- Closes a bay of four AAA cells under a toy. Datum: middle of the box's underside, y back, z up into the box.
- The bay opening is 44.7 mm wide and runs from y −22.7 to 26.7.
- Cell axes are at x ±5.5 and ±16.5, z 6.8; cells are 10.3 mm across. The space between them is free from y −22.15 to 26.15; at both ends of the bay, contact plates hang down to z 3.6.
- At the back, beyond a wall that ends at y 27.85, the box's 1.2 mm floor can be hooked over, as far as y 29. The wall has five windows up to z 3.1: 3.4 mm wide at x 0 and ±11, and 2.2 mm wide at x ±21.
- In front of the bay the box has a recess 3.2 mm deep: 44.2 mm wide as far as y −24.35, and from there 7 mm wide round the screw, as far as y −29.
- At the front, a 2.2 mm screw at y −25.5 goes up into the box. It has a 4.2 mm head, 1.83 mm high, and a 1.5 mm neck 4.5 mm long below the head. It must not stand out, and must stay with the door when undone.
- In a 0.8 m drop the cells press on the door with about 100 N; it must stay shut.
- 100,000 are needed a year, for a children's product.

The 100 N in a drop sets the shape. A bare plate this wide would bow and let its edge go, so a 1.3 mm ABS plate gets three ribs in the free space between cells, rising to 4.5 mm, and two lower ones at the edges.

Two low cross ribs take the cells 18.5 mm either side of the middle, close to the supports. The screw's 49 N then acts 9 mm from the nearer cross rib, 440 N mm, which gives some 18 MPa at the ribs' tops. The ear is the weak spot; I estimate 30 MPa there, still to be tested.

At the back five tabs, 1.6 mm thick, hook about 1 mm over the floor. At the front a bar spreads the screw's hold across the width.

The screw's head sinks 2 mm into a boss. Below it a 1.2 mm web has a 1.75 mm hole: the thread is turned through once, and then the neck runs free and the screw stays in. The door is moulded in one piece.

CAD program (build123d, mm):

```python
"""Cell door. Five tabs at the back, and at the front a bar with a sunk screw whose thread keeps it in the door."""

from build123d import *

GAP = 0.1  # small allowance for play; the plate is this much narrower and shorter than BAY_W and BAY_L
DRAFT = 0.6
SCREW_PILOT = 1.75
BOX_L = 61.2
WALL = 1.5
ROOM_L = BOX_L - 2 * WALL
CELL_D, CELL_L, CELL_PITCH, CELL_Z = 10.3, 44.3, 11, 6.8
CONTACT_T = 0.4
SPRING_L = 4
BAY_W = 44.4
BAY_L = CELL_L + SPRING_L + 2 * CONTACT_T
BAY_Y = 2
BAY_FRONT, BAY_BACK = BAY_Y - BAY_L / 2, BAY_Y + BAY_L / 2
DOOR_T, DOOR_PLAY, DOOR_SCREW_Y, DOOR_BOSS_D, DOOR_BOSS_H, HEAD_DEPTH = 1.3, 0.2, -25.5, 6.6, 3.2, 2
RIB_XS, RIB_W, DOOR_RIB, DOOR_REST_Y = (-CELL_PITCH, 0, CELL_PITCH), 1.4, 3.2, 18.5
DOOR_BAR_W, DOOR_BAR_OUT, DOOR_BAR_IN = BAY_W - 0.6, 1.6, 1
TABS = [(-21, 1.8), *[(x, 3) for x in RIB_XS], (21, 1.8)]
TAB_T = 1.6
UP = Align.CENTER, Align.CENTER, Align.MIN


def door_ear(play):
    """The screw's boss, on a bar across the door's front."""
    with BuildSketch() as outline:
        with Locations((0, DOOR_SCREW_Y)):
            Circle(DOOR_BOSS_D / 2 + play)
            Rectangle(DOOR_BOSS_D + 2 * play, DOOR_BOSS_D / 2 + play, align=(Align.CENTER, Align.MIN))
        with Locations((0, BAY_FRONT - DOOR_BAR_OUT - play)):
            Rectangle(DOOR_BAR_W + 2 * play, DOOR_BAR_OUT + DOOR_BAR_IN + 2 * play, align=(Align.CENTER, Align.MIN))
        fillet(outline.vertices().filter_by_position(Axis.Y, BAY_FRONT - DOOR_BAR_OUT - 2 * DOOR_PLAY, BAY_FRONT), 0.8)
    return outline.sketch


ear = door_ear(0)
with BuildPart() as part:
    with Locations((0, BAY_Y, 0)):
        Box(BAY_W - GAP, BAY_L - GAP, DOOR_T, align=UP)
    fillet(part.edges().filter_by(Axis.Z), 0.5)
    extrude(ear, DOOR_BOSS_H, taper=DRAFT)
    with Locations((0, DOOR_SCREW_Y, 0)):
        Cylinder(DOOR_BOSS_D / 2 - 1, HEAD_DEPTH, align=UP, mode=Mode.SUBTRACT)
        Cylinder(SCREW_PILOT / 2, DOOR_BOSS_H, align=UP, mode=Mode.SUBTRACT)
    with Locations(*[(x, BAY_Y, DOOR_T) for x in RIB_XS]):  # ribs between and beside the cells run from the bar to the tabs
        Box(RIB_W, BAY_L - DOOR_BAR_IN - 2 * GAP, DOOR_RIB, align=UP)
    with Locations((0, BAY_Y, DOOR_T)), GridLocations(DOOR_BAR_W - RIB_W, 0, 2, 1):
        Box(RIB_W - 2 * GAP, BAY_L - DOOR_BAR_IN - 2 * GAP, DOOR_BOSS_H - DOOR_T - GAP, align=UP)
    for x, wide in TABS:
        with Locations((x, BAY_BACK - DOOR_BAR_IN - 2 * GAP, DOOR_T)):
            Box(wide, ROOM_L / 2 - BAY_BACK + DOOR_BAR_IN, TAB_T, align=(Align.CENTER, Align.MIN, Align.MIN))
    with Locations((0, BAY_Y, DOOR_T)), GridLocations(0, 2 * DOOR_REST_Y, 1, 2):  # the cells rest close to bar and tabs
        Box(DOOR_BAR_W - RIB_W, RIB_W, CELL_Z - CELL_D / 2 - DOOR_T - GAP, align=UP)

result = part.part
```
